- Job: the cross member at the waist of a lifting exoskeleton. It joins the back frame to both legs. Five a year.
- Datum: midway between the two hip roll axes; x forward, y left, z up.
- Roll axes run along x at y = ±110, z = 0, on 16 mm pins. Each carries a hip block, 58 long over its bushes. The block's top is flat, 24 above the axis, and reaches 71 inboard. It must stop at 10° rolled in and 20° out.
- Over each block, at y = ±48, stands a gas spring: 32 diameter, 56 long when out, 3,600 N, with its tip at z = 27 and an M6 thread in its base.
- Side plates lie against y = ±138, from z = 52 up, x = −39 to 35. Each brings 300 N down and 190 N·m about y.
- A back plate lies on x = 40, and a tether bracket on x = −40 pulls with 600 N.
- Indoor use.

Two rocking blocks, two strong springs and four bolted neighbours must keep their places to each other, so I mill the beam from one piece of 7075-T6 and bore each roll axis in line through both walls.

A channel 58.2 wide takes the blocks, between walls of 10.9 that hold the pins at both ends. Its roof lies at z = 36 and is the stop. Rolled in, the block's corner reaches 71 sin 10° + 24 cos 10° = 36. Rolled out, the roof's end, 28 outboard of the axis, meets the block's top: 36 cos 20° − 28 sin 20° = 24.

Each spring sits in a 32.5 bore up to z = 83, in a tower 40 wide, with a screw hole through its top. Pockets between the towers leave a 7 mm roof.

At each end two 8 mm dowels stand 48 apart. They take 190 N·m as 4 kN each, or 79 MPa in shear. Four M8 threads beside them clamp the plate.

The model, in CadQuery:

```python
"""Waist beam. A channel that takes both hip blocks; its roof is their stop, and two towers hold their gas springs.
The origin here lies 225 ahead of the brief's datum, which is at x = -225; y and z are the same."""

import cadquery as cq

ROLL_Y, YAW_X = 110, -225  # hip roll and yaw axes
GAP = 18
LEAD = 0.5
SWIVEL_D = 16
SWIVEL_GAP = 29.1
SWIVEL_CHEEK = 40
ROLL_GAS_D, ROLL_GAS_CASE, ROLL_GAS_STROKE = 32, 43, 13
ROLL_GAS_ARM = 62  # 223 N m against rolling in: one leg bears 160 with the payload, and 210 at a footfall
BUTTON_HIGH = 3  # hardened, under each rod
HIP_BLOCK_HALF = 24
ROLL_FLOOR = 36
WAIST_TOP = 96
RAM_Y = 120
FRAME_IN = RAM_Y + GAP
BACK_X = YAW_X + SWIVEL_CHEEK
WAIST_DOWELS = [(-250, 74), (-202, 74)]
WAIST_BOLTS = [(x, z + k * 12) for x, z in WAIST_DOWELS for k in (-1, 1)]
BACK_BOLTS = [(z, y) for y in (-40, 40) for z in (62, 86)]
CLAMP_FACE, CLAMP_Z, CLAMP_BOLTS = YAW_X - SWIVEL_CHEEK, 30, 47  # takes a pull on the tether into the waist beam
PITCH = {6: 1, 8: 1.25}
ROLL_GAS_BASE = HIP_BLOCK_HALF + BUTTON_HIGH + ROLL_GAS_STROKE + ROLL_GAS_CASE


def holes(plane, origin, mouths, d, depth):
    return cq.Workplane(plane, origin=origin).pushPoints(mouths).circle(d / 2).extrude(depth)


def tapped(plane, origin, mouths, d, depth):
    """Blind threads; the tap drill runs on three pitches."""
    pitch = PITCH[d]
    drill = round(d - pitch + 0.001, 1)
    return holes(plane, origin, mouths, d, depth).union(holes(plane, origin, mouths, drill, depth + 3 * pitch))


roof = ROLL_FLOOR + 7
tower_y = ROLL_Y - ROLL_GAS_ARM
inner, outer = (tower_y + k * (ROLL_GAS_D / 2 + 4) for k in (-1, 1))

beam = (
    cq.Workplane("YZ", origin=(CLAMP_FACE, 0, 0))
    .polyline([
        (-FRAME_IN, WAIST_TOP), (-FRAME_IN, -22), (-ROLL_Y + 14, -22), (-50, 22),
        (50, 22), (ROLL_Y - 14, -22), (FRAME_IN, -22), (FRAME_IN, WAIST_TOP),
    ])
    .close()
    .extrude(2 * SWIVEL_CHEEK)
    .edges("|X").edges("<<Z[1]").fillet(20)
    .edges("|X").edges("<Z").fillet(22)
)

# the channel
beam = beam.cut(
    cq.Workplane(origin=(YAW_X - SWIVEL_GAP, -200, -50))
    .box(2 * SWIVEL_GAP, 400, ROLL_FLOOR + 50, centered=False)
)

# pockets around the towers
for y0, y1 in ((-116, -outer), (-inner, inner), (outer, 116)):
    beam = beam.cut(
        cq.Workplane(origin=(YAW_X - 36.5, y0, roof))
        .box(70.5, y1 - y0, WAIST_TOP - roof, centered=False)
        .edges("|Z").fillet(9)
    )
beam = beam.cut(
    cq.Workplane(origin=(YAW_X - 36.5, -100, roof))
    .box(17, 200, WAIST_TOP - roof, centered=False)
)

# swivel bores, with a lead-in at each end
beam = (
    beam.cut(holes("YZ", (CLAMP_FACE, 0, 0), [(-ROLL_Y, 0), (ROLL_Y, 0)], SWIVEL_D, 2 * SWIVEL_CHEEK))
    .faces("<X or >X").edges("%CIRCLE").edges(cq.selectors.RadiusNthSelector(0)).chamfer(LEAD)
)

# gas springs
towers = [(YAW_X, -tower_y), (YAW_X, tower_y)]
beam = (
    beam.cut(holes("XY", (0, 0, ROLL_FLOOR), towers, ROLL_GAS_D + 0.5, ROLL_GAS_BASE - ROLL_FLOOR))
    .cut(holes("XY", (0, 0, ROLL_FLOOR), towers, 6.6, WAIST_TOP - ROLL_FLOOR))
)

# bolts and dowels in both ends
side = (0, FRAME_IN, 0)
for tool in (tapped("XZ", side, WAIST_BOLTS, 8, 16), holes("XZ", side, WAIST_DOWELS, 8, 13)):
    beam = beam.cut(tool).cut(tool.mirror("XZ"))

# tether clamp and back
clamp_bolts = [(-CLAMP_BOLTS, CLAMP_Z), (CLAMP_BOLTS, CLAMP_Z)]
beam = (
    beam.cut(holes("YZ", (CLAMP_FACE, 0, 0), clamp_bolts, 6, SWIVEL_CHEEK - SWIVEL_GAP))
    .cut(tapped("ZY", (BACK_X, 0, 0), BACK_BOLTS, 6, 13))
)

result = beam
```
